- Sets and holds the speed lever of a diesel's governor. The mechanic trims it by hand with two knurled M6 nuts, one on each side of a fixed plate.
- Datum: where the rod's axis crosses the axis of the lever's slot, at rated speed.
- The lever is 6 thick. Its near face is 10.5 to the side of the rod's axis, and its slot is 6.1 wide.
- The plate is 3.42 thick with a 6.4 hole. Its near face is 53.6 along the rod from the datum. Each nut is 9 thick.
- Travel from rated speed: the hook moves 4 toward the plate, and 18 away from it for idle.
- The lever pulls or pushes with about 50 N (estimate).
- Everything shakes with the engine, and the lever must not slip off.
- 400 a year.

One piece of 6 mm S235 rod serves as both screw and hook. It is threaded M6 and cross drilled while straight, then bent and zinc plated.

The long leg is 141, and its outer 108 are threaded. At rated speed the thread runs 11.6 past the inner nut. The nut needs 4 of that for the fastest setting.

The hook is bent at a radius of 9 on its centre line, so it is straight again 1.5 before the lever. It is 23 long. A 1.6 hole, 19.5 from the rod's axis, takes a split pin. Between pin and lever there is room for an M6 washer and 0.6 of play, so the lever can turn but not come off.

The lever pulls 13.5 beside the rod's axis. In the thread's 4.77 core, 50 N gives 32 x 675 / (π x 4.77³) = 63 MPa in bending, far below the 235 MPa at which the steel yields.

The part in build123d (millimetres):

```python
"""Speed rod."""

from build123d import *

SPEED_ROD_L = 141
SPEED_HOOK = (23, 9)
SPLIT_PIN_D = 1.6
SPLIT_PIN_IN = 19.5
CUT = Mode.SUBTRACT
X, Y, Z = Vector(1, 0, 0), Vector(0, 1, 0), Vector(0, 0, 1)
ALL = (-3000, 3000)


def rods(points, d, span, along="Z", mode=Mode.ADD):
    """Cylinders along an axis; the points give the other two coordinates in x, y, z order."""
    k = "XYZ".index(along)
    low, high = sorted(span)
    add([Solid.make_cylinder(d / 2, high - low, Plane(origin=(*p[:k], low, *p[k:]), z_dir=(X, Y, Z)[k])) for p in points], mode=mode)


def holes(points, d, span=ALL, along="Z"):
    rods(points, d, span, along, CUT)


def pipe(points, d, bend, bore=0, mode=Mode.ADD):
    with BuildLine() as path:
        FilletPolyline(*points, radius=bend)
    with BuildSketch(Plane(origin=points[0], z_dir=Vector(points[1]) - Vector(points[0]))) as section:
        Circle(d / 2)
        if bore:
            Circle(bore / 2, mode=CUT)
    sweep(section.sketch, path.wire(), mode=mode)


with BuildPart() as part:
    pipe([(0, -SPEED_HOOK[0], 0), (0, 0, 0), (-SPEED_ROD_L, 0, 0)], 6, SPEED_HOOK[1])
    holes([(0, -SPLIT_PIN_IN)], SPLIT_PIN_D)

result = part.part
```
